Outer shell of a benchtop reflow oven's base: 1450x520x205 outside, including two 1.2 end walls; 400 a year. It passes 981 N to four feet. Origin bottom centre, x along the belt, y rearward, mm.

- Floor: M12 feet (-555/673, ±228); 3.5 wear-strip screws (±120/±280, ±86); M4 earth (-695, 224).
- Top, beside a 390 pit: inner-wall flanges beneath, y ±196.5 to ±215; gas springs 54x36 (-341/259, 220); buffers 6 (-480/400, -248); cables 30 (-470/402.5, 234); switch 24x14 (107.5, -236).
- Rear (x, z): service bays x -670 to -394, -285 to 205, 315 to 699, z 18 to 186; M4 cover screws at z 11/193, mid-bay and 8 inside its ends; M6 hinges (-340±25/260±25, 180.5); gland 25 (-700, 165).
- Front: M4 console (81/537, 35/88); gear window 216x56 (255, 60), M4 at ±112/±37; cables 30 (107.5/402.5, 52.7), 19 (440, 52.7) and (107.5, 125).

Floor, front, rear and both top ledges come from one sheet of DC01, 1.2 thick, laser-cut and folded along four lines. No long edge of the base then needs a seam. The sheet is 1447.6 long, which leaves 1.2 at each end for the end walls.

The ledges are 62 wide and stop 198 from the middle. They lap 17 mm over the inner walls' flanges and are welded there. Each side becomes a closed girder 65 wide, so the shell needs no frame to carry the oven to its feet.

The three rear windows weaken one girder. I keep full-height lands of 109 and 110 mm between them, and the hinge screws sit on these. The strips of 18 and 19 mm below and above the windows hold the covers' nuts.

All openings are cut in the flat. Holes for snap-in parts are 0.2 oversize, because the powder coat narrows them. The ledges are folded first, then the walls. The shell is coated after the base is welded.

The part in build123d (millimetres):

```python
"""Trough."""

from build123d import *

SKIN = 1.2  # painted panels
FRAME = 1.5  # inner walls
THIN = 0.8  # liners and casing
PLATE = 5
BOARD = 25  # insulation
CLEAR = {3: 3.4, 3.5: 4, 4: 4.5, 5: 5.5, 6: 6.6, 8: 8.4, 10: 11, 12: 13, 14: 14.5}  # clearance hole for each thread
CLINCH = {3: (4.2, 6.3, 1.5), 4: (5.4, 7.9, 2)}  # clinch nut: shank, body, height
COAT = 0.2  # the powder takes so much from a cut-out
BASE_L, BASE_W, BASE_H = 1450, 520, 205
PIT_W = 390
FOOT_XS = (-555, 673)
FOOT_Y = 228
SIDE_Y, PIT_Y = BASE_W / 2, PIT_W / 2
FEET = [(x, y) for x in FOOT_XS for y in (-FOOT_Y, FOOT_Y)]
TUNNEL_X = -40
HOOD_GAP = 3
BUFFER_STEM = 6
BUFFERS = [(x, -248) for x in (-440, 440)]
ZONE = 295
LOWER_H = 109
SEAL_GAP = 8
LOWER_Z = BASE_H + HOOD_GAP - SEAL_GAP - LOWER_H
CASING_Z = LOWER_Z - BOARD - THIN
TUBE_H = 25
TUBE_Z = CASING_Z - TUBE_H / 2
TUBE_XS = [TUNNEL_X + k * ZONE for k in (-1.5, -0.5, 0.5, 1.5)]
WIRE_WAYS = [(x, TUBE_Z) for x in TUBE_XS[2:]]  # the tubes behind the console carry mains and signals apart
BELT_W = 300
BELT_SPACES = 7
SPACE = BELT_W / BELT_SPACES
ROD_YS = (-2 * SPACE, 0, 2 * SPACE)
WEAR_X = 200
WEAR_SCREW_XS = (-80, 80)
WEAR_STRIPS = [(x, y) for x in (-WEAR_X, WEAR_X) for y in ROD_YS[::2]]
WEAR_SCREWS = [(x + dx, y) for x, y in WEAR_STRIPS for dx in WEAR_SCREW_XS]
HINGE_XS = (-300, 300)
HINGE_HOLE_XS = (-25, 25)
HINGE_HOLE_OFF = 26
HINGE_Z = BASE_H + HOOD_GAP / 2
STRUT_Y = 222
STRUT_WINDOW, STRUT_WINDOWS = (54, 36), [(TUNNEL_X + x - 1, STRUT_Y - 2) for x in HINGE_XS]
BAYS = [(-532, 276), (-40, 490), (507, 384)]  # middle and length: mains, relays, drive
BAY_Z, BAY_H, BAY_LAP = 102, 168, 14
MAINS_GLAND = (-700, 165)
MAINS_GLAND_D = 25
SMALL_BUSH = 19 + COAT
LARGE_BUSH = 30 + COAT
LOOP_XS = (-430, TUBE_XS[3] - TUNNEL_X)
DECK_BUSHES = [(x, 234) for x in LOOP_XS]
MOTOR_BUSH = (440, TUBE_Z)
SWITCH_BUSH = (TUBE_XS[2], 125)
BASE_EARTH = (-695, 224)
INTERLOCK, INTERLOCK_CUT = (TUBE_XS[2], -236), (24 + COAT, 14 + COAT)
CONSOLE_X = 309
CONSOLE_L = 520
CHEEK_SCREW = 32
CHEEK_SCREW_ZS = (35, 88)
CONSOLE_SCREWS = [(CONSOLE_X + side * (CONSOLE_L / 2 - CHEEK_SCREW), z) for side in (-1, 1) for z in CHEEK_SCREW_ZS]
GEAR_X = 255
GEAR_Z = 60
GEAR_WINDOW = (216, 56)
GEAR_SCREWS = [(x, z) for x in (-112, 112) for z in (-37, 37)]


def at_y(y):
    return Plane.XZ.offset(-y)


def at_z(z):
    return Plane.XY.offset(z)


def shifted(points, dx, dy=0):
    return [(x + dx, y + dy) for x, y in points]


def inset(points, t):
    """The line that runs t to the left of the given one."""
    line = [Vector(p) for p in points]
    lefts = [(b - a).normalized().rotate(Axis.Z, 90) for a, b in zip(line, line[1:])]
    return [p + (m + n) * (t / (1 + m.dot(n))) for p, m, n in zip(line, [lefts[0], *lefts], [*lefts, lefts[-1]])]


def fold(plane, points, t, length):
    """Folded sheet, centred on the plane. The points run along one face with the metal to their left; bends have an inside radius of t."""
    line, other = [Vector(p) for p in points], inset(points, t)
    with BuildSketch() as profile:
        Polygon(*line, *reversed(other), align=None)
        for k in range(1, len(line) - 1):
            turns_left = (line[k] - line[k - 1]).cross(line[k + 1] - line[k]).Z > 0
            outside, inside = (line[k], other[k]) if turns_left else (other[k], line[k])
            fillet(profile.vertices().sort_by_distance(inside)[0], t)
            fillet(profile.vertices().sort_by_distance(outside)[0], 2 * t)
    extrude(plane.offset(-length / 2) * profile.sketch, length, dir=plane.z_dir)


def pad(size, z0, z1, radius=0, points=((0, 0),), plane=Plane.XY, mode=Mode.ADD):
    """Rectangles on the plane, extruded from z0 to z1."""
    with BuildSketch(plane.offset(z0)) as outline:
        with Locations(*points):
            if radius:
                RectangleRounded(*size, radius)
            else:
                Rectangle(*size)
    extrude(outline.sketch, z1 - z0, dir=plane.z_dir, mode=mode)


def boss(d, z0, z1, points=((0, 0),), plane=Plane.XY, mode=Mode.ADD):
    """Circles on the plane, extruded from z0 to z1."""
    with BuildSketch(plane.offset(z0)) as outline:
        with Locations(*points):
            Circle(d / 2)
    extrude(outline.sketch, z1 - z0, dir=plane.z_dir, mode=mode)


def pierce(plane, points, d, depth=PLATE):
    boss(d, -depth, depth, points, plane, Mode.SUBTRACT)


def window(plane, points, size, radius=0, depth=PLATE):
    pad(size, -depth, depth, radius, points, plane, Mode.SUBTRACT)


def bay_screws(length):
    return [(x * (length / 2 - 8), side * (BAY_H + BAY_LAP) / 2) for x in (-1, 0, 1) for side in (-1, 1)]


def hinge_holes(z):
    return [(x + dx, z) for x in HINGE_XS for dx in HINGE_HOLE_XS]


deck = PIT_Y + 2 * FRAME
with BuildPart() as trough:
    fold(Plane.YZ, [(-deck, BASE_H), (-SIDE_Y, BASE_H), (-SIDE_Y, 0), (SIDE_Y, 0), (SIDE_Y, BASE_H), (deck, BASE_H)], SKIN, BASE_L - 2 * SKIN)
    # floor
    pierce(Plane.XY, FEET, CLEAR[12])
    pierce(Plane.XY, WEAR_SCREWS, CLEAR[3.5])
    pierce(Plane.XY, [BASE_EARTH], 4)
    # decks, under the hood
    window(at_z(BASE_H), STRUT_WINDOWS, STRUT_WINDOW, 4)
    pierce(at_z(BASE_H), shifted(BUFFERS, TUNNEL_X), BUFFER_STEM + COAT)
    pierce(at_z(BASE_H), shifted(DECK_BUSHES, TUNNEL_X), LARGE_BUSH)
    window(at_z(BASE_H), [INTERLOCK], INTERLOCK_CUT)
    # rear wall
    for x, length in BAYS:
        window(at_y(SIDE_Y), [(x, BAY_Z)], (length, BAY_H), 6)
        pierce(at_y(SIDE_Y), shifted(bay_screws(length), x, BAY_Z), CLINCH[4][0])
    pierce(at_y(SIDE_Y), shifted(hinge_holes(HINGE_Z - HINGE_HOLE_OFF), TUNNEL_X), CLEAR[6])
    pierce(at_y(SIDE_Y), [MAINS_GLAND], MAINS_GLAND_D + 0.2 + COAT)
    # front wall, behind the console
    window(at_y(-SIDE_Y), [(GEAR_X, GEAR_Z)], GEAR_WINDOW, 6)
    pierce(at_y(-SIDE_Y), CONSOLE_SCREWS + shifted(GEAR_SCREWS, GEAR_X, GEAR_Z), CLINCH[4][0])
    pierce(at_y(-SIDE_Y), WIRE_WAYS, LARGE_BUSH)
    pierce(at_y(-SIDE_Y), [MOTOR_BUSH, SWITCH_BUSH], SMALL_BUSH)

result = trough.part
```
